The same small pinion drives both turning axes of an inspection camera, so 300 are needed a year. It sits on a gear motor's 3 mm shaft, which has a flat 1 mm from its axis and ends 9.5 mm from the motor's face, and it delivers up to 0.3 N m at 20 rpm. One pinion meets a 45-tooth gear at 18 mm centres with teeth 6 to 10 mm from the motor's face; the other meets a 56-tooth gear at 21.3 mm with teeth 5.4 to 10 mm out, both of module 0.6 and 20°, in greased, closed housings.

Both centre distances give the same answer: 2 × 18 / 0.6 − 45 = 15 teeth, and 2 × 21.3 / 0.6 − 56 = 15. One pinion therefore serves both axes.

It is 4.5 mm long and ends flush with the shaft, which leaves at least 3.5 mm in mesh. The tooth force is 0.3 / 0.0045 = 67 N, and root stress is about 67 / (3.5 × 0.6 × 0.29) = 110 MPa. Stainless 303 carries that unhardened and turns and hobs cleanly at this size.

The bore is 3.04 mm with a matching flat, so torque passes by shape. Retaining compound then only has to stop the pinion from creeping along the shaft. From bore to tooth root there is 2.2 mm of metal, and a set screw's hole would cut through the teeth. A plain cylinder without a hub keeps the piece short.

CAD program (CadQuery, mm):

```python
"""Head pinion. z = 0 is its end toward the motor, 5 mm from the motor's face."""

import math
import cadquery as cq

FINE_MODULE = 0.6
FINE_PINION = 15
FINE_BACKLASH = 0.07


def flank(module, teeth, backlash):
    """One flank of a 20 degree involute tooth on +x, from root to tip, as (radius, angle)."""
    r = module * teeth / 2
    base, root, tip = r * math.cos(math.radians(20)), r - 1.25 * module, r + module
    involute = lambda at_r: math.tan(math.acos(base / at_r)) - math.acos(base / at_r)
    half = lambda at_r: math.pi / 2 / teeth - backlash / 2 / r + involute(r) - involute(max(at_r, base))
    low = max(base, root)
    return [(at_r, half(at_r)) for at_r in ([root] if root < base else []) + [low, (low + tip) / 2, tip]]


def gear(module, teeth, backlash):
    """The sketch of a gear with a tooth on +x."""
    side, step = flank(module, teeth, backlash), math.tau / teeth
    polar = lambda r, a: (r * math.cos(a), r * math.sin(a))
    root, root_half = side[0]
    sketch = cq.Workplane("XY").moveTo(*polar(root, -root_half))
    for k in range(teeth):
        up, down = ([polar(r, k * step + s * a) for r, a in side] for s in (-1, 1))
        if len(side) > 3:
            sketch = sketch.lineTo(*up[1])
        sketch = (
            sketch.threePointArc(up[-2], up[-1])
            .threePointArc(polar(side[-1][0], k * step), down[-1])
            .threePointArc(down[-2], down[-3])
        )
        if len(side) > 3:
            sketch = sketch.lineTo(*down[0])
        sketch = sketch.threePointArc(polar(root, (k + 0.5) * step), polar(root, (k + 1) * step - root_half))
    return sketch.close()


PINION_T = 4.5
PINION_BORE, PINION_FLAT = 3.04, 1.02

flat_half = math.sqrt((PINION_BORE / 2) ** 2 - PINION_FLAT**2)
bore = (
    cq.Workplane("XY")
    .moveTo(PINION_FLAT, flat_half)
    .threePointArc((-PINION_BORE / 2, 0), (PINION_FLAT, -flat_half))
    .close()
    .extrude(PINION_T)
)

result = gear(FINE_MODULE, FINE_PINION, FINE_BACKLASH).extrude(PINION_T).cut(bore)
```
